- Purpose: keeps a conveyor from sliding sideways or lifting off the tube that it rests on. The tube bears the weight.
- It stands upright on top of that tube, beside the conveyor's side plate. The narrowest tube is 40 mm wide with 6 mm corner radii.
- Measured from the tube's top, the side plate has an M6 thread 22 mm up. A 15 mm square shim, 1.5 mm thick, fills the gap between plate and lug.
- The welded frame may put the thread up to 1 mm off in any direction.
- Worst load: 500 N sideways at the screw.
- Washed with hot water every night.
- 320 are needed a year.

A 40 mm tube with 6 mm corners has a flat 28 mm wide, so the lug is 28 mm wide and its weld stays off the radii. It is laser-cut from 6 mm stainless plate, 38 mm tall.

The side load bends it at the foot: 500 x 22 / (28 x 6² / 6) = 65 MPa, well under the yield of 304. In 3 mm sheet the same push would make 260 MPa and bend it for good.

The foot has no room for a fillet on the conveyor's side. The side plate rests on the tube 1.5 mm away, so a 3 mm fillet there would hold the conveyor up. A 3 mm fillet on the far side alone has a throat of 2.1 mm and would see 500 x 22 / (28 x 2.1² / 6) = 530 MPa. So the foot has a 3 mm bevel at 45° on the conveyor's side, milled after the laser cut, which is filled with weld and ground flush, and it gets a 3 mm fillet on the other side. The two welds lie about 5 mm apart and carry 500 x 22 / 5 = 2200 N each, which is 37 MPa in the fillet. Lugs stand on both sides of a conveyor and are all alike; the frame's designer is asked to turn those on one side about, so that every bevel faces its side plate.

The hole is 8 mm for an M6 screw, which takes up the 1 mm of scatter; a washer covers it. The upper corners are rounded by 8 mm. A threaded lug would hold the screw as well, but couldn't give way to the conveyor's own thread.

The part in build123d (millimetres):

```python
"""Conveyor lug."""

import math
from collections import namedtuple
from build123d import *

TRESTLE = 40
TAB = 36
TAB_T = 6
TAB_HOLE = 22
WELD_BEVEL = 3  # filled with weld and ground flush, as the side plate stands 1.5 away
DOWN = (0, 0, -1)
ON = (Align.CENTER, Align.CENTER, Align.MIN)
LEAD_IN = 0.4
Bore = namedtuple("Bore", "kind d depth at along blind pitch lead", defaults=(False, 0, 0))


def drilled(d, depth, points, along=DOWN, blind=False):
    return [Bore("drill", d, depth, p, along, blind) for p in points]


def core_of(hole):
    """Diameter and depth of the drilled hole under a thread or a reamed seat."""
    if hole.kind == "tap":
        return round(hole.d - hole.pitch + 0.01, 1), hole.depth + hole.blind * math.ceil(2 * hole.pitch + 0.5)
    if hole.kind == "ream":
        return round(hole.d - (0.2 if hole.d < 13 else 0.5), 1), hole.depth + hole.blind
    return hole.d, hole.depth


def cut_holes(holes):
    for hole in holes:
        with Locations(Plane(hole.at, z_dir=hole.along)):
            for d, depth in {(hole.d, hole.depth), core_of(hole)}:
                Cylinder(d / 2, depth, align=ON, mode=Mode.SUBTRACT)
        if hole.lead:
            cut_lead_in(hole.d, hole.at, hole.along, hole.lead)


def cut_lead_in(d, at, along=DOWN, size=LEAD_IN):
    with Locations(Plane(at, z_dir=along)):
        Cone(d / 2 + size, d / 2 - size, 2 * size, align=ON, mode=Mode.SUBTRACT)


def outline(points, plane=Plane.XY):
    """A face through corners (x, y); (x, y, r) is a corner rounded by r."""
    with BuildSketch() as sketch:
        with BuildLine():
            Polyline(*[p[:2] for p in points], close=True)
        make_face()
        for x, y, r in (p for p in points if len(p) > 2):
            fillet(sketch.vertices().sort_by_distance((x, y, 0))[0], r)
    face = sketch.face()
    return plane * (face if face.normal_at().Z > 0 else -face)


def lug_outline(length, width, r):
    """The edge at x = 0 is welded."""
    return outline([(0, -width / 2), (length, -width / 2, r), (length, width / 2, r), (0, width / 2)])


face = lug_outline(TAB + 2, TRESTLE - 12, 8)
t = TAB_T
holes = drilled(8, TAB_T, [(TAB_HOLE, 0, TAB_T)])
cut_out = None

with BuildPart() as p:
    extrude(face, t)
    if cut_out:
        extrude(cut_out, t, mode=Mode.SUBTRACT)
    cut_holes(holes)
    chamfer(p.edges().sort_by_distance((0, 0, 0))[0], WELD_BEVEL)  # the foot's edge on the conveyor's side

result = p.part
```
